We need the sleeve that shows the focusing distance and carries the user's grip. Heights are in mm from the camera's seat, with the lens at infinity.

It goes over a brass nut, 56.94 outside, whose front end lies at 70. Both turn 288° together and rise 0.4. The fitter must be able to turn one on the other to set infinity, and then lock them. A fixed lug on the frame, radius 29.2 to 30.45, from 45 up to 47.5, at 324 to 360°, has to stop the turn at both ends against a firm twist by hand.

A fixed sleeve of 63 bore stands around it up to 53; it goes on from the front, over the grip, only after infinity is locked. The grip ring, bore 59.6, comes on from the front and covers 75 to 81.2. A 53 mm tube moves forward through the inside. Outdoor use, with dust. Yearly need: 12,000.

Setting infinity decides this shape. The 57 mm bore turns freely on the nut with 0.06 mm of play, and an inner shoulder at 70, bore 55.4, rests on the nut's end and fixes the height. Three M1.6 set screws, tapped through the 2.2 mm wall, then lock it at any angle.

It is turned from 6061-T6 tube and anodised black, a dark ground for the scale. At 61.4 mm outside it clears the fixed sleeve by 0.8 mm all round.

The rear rim is cut back to 48 except for a 36° lug that starts at 45.5. With the frame's 36° lug this leaves 360 − 72 = 288° of turn. The lugs overlap by 2.0 mm at infinity, and by 1.6 mm after the rise.

The front seat is 59.69 mm, 0.09 over the grip's bore, so the grip presses on without screws.

The model, in OpenSCAD:

```openscad
// Scale sleeve.

$fn = 96;

SMALL = [1.6, 0.35];
PRESS = 0.09;
EDGE = 0.2;
LEAD_IN = 0.4;
SLEEVE_D = 61.4;
SLEEVE_Z = 75;
FOCUS_TURN = 288;
BODY_Z = [25.5, 45];
LUG_Z = 47.5;
MIDDLE_D = 57;
MIDDLE_Z = [36, 70];
LUG_ARC = (360 - FOCUS_TURN) / 2;
LUG_GAP = 0.5;
SET_Z = 50.3;
SET_ANGLES = [30, 150, 270];
GRIP_SEAT = 59.6;
GRIP_SEAT_Z = 81.2;
eps = 0.01;

function polar(r, angle) = [r * cos(angle), r * sin(angle)];

module sector(r, start, arc) {
    polygon(concat([[0, 0]], [for (k = [0:4]) polar(2 * r, start + arc * k / 4)]));
}

bottom = BODY_Z[1] + LUG_GAP;
top = GRIP_SEAT_Z - EDGE;
seat_d = GRIP_SEAT + PRESS;

// [diameter, height] points
outside = [
    [SLEEVE_D, bottom],
    [SLEEVE_D, SLEEVE_Z],
    [seat_d, SLEEVE_Z],
    [seat_d, top - LEAD_IN],
    [seat_d - 2 * LEAD_IN, top],
];
inside = [
    [MIDDLE_D, bottom],
    [MIDDLE_D, MIDDLE_Z[1]],
    [55.4, MIDDLE_Z[1]],
    [55.4, MIDDLE_Z[1] + 1],
    [57.6, MIDDLE_Z[1] + 1],
    [57.6, top],
];

module profile() {
    points = concat(outside, [for (i = [len(inside) - 1:-1:0]) inside[i]]);
    polygon([for (p = points) [p[0] / 2, p[1]]]);
}

module set_hole() {
    translate([SLEEVE_D / 2 + eps, 0, SET_Z])
        rotate([0, -90, 0])
            cylinder(d = SMALL[0], h = SLEEVE_D - MIDDLE_D + eps);
}

module sleeve() {
    difference() {
        rotate_extrude($fn = 180) profile();

        // the rear rim is cut back to the lug that meets the body's
        linear_extrude(LUG_Z + LUG_GAP)
            sector(SLEEVE_D, LUG_ARC, 360 - LUG_ARC);

        for (angle = SET_ANGLES)
            rotate([0, 0, angle]) set_hole();
    }
}

sleeve();
```
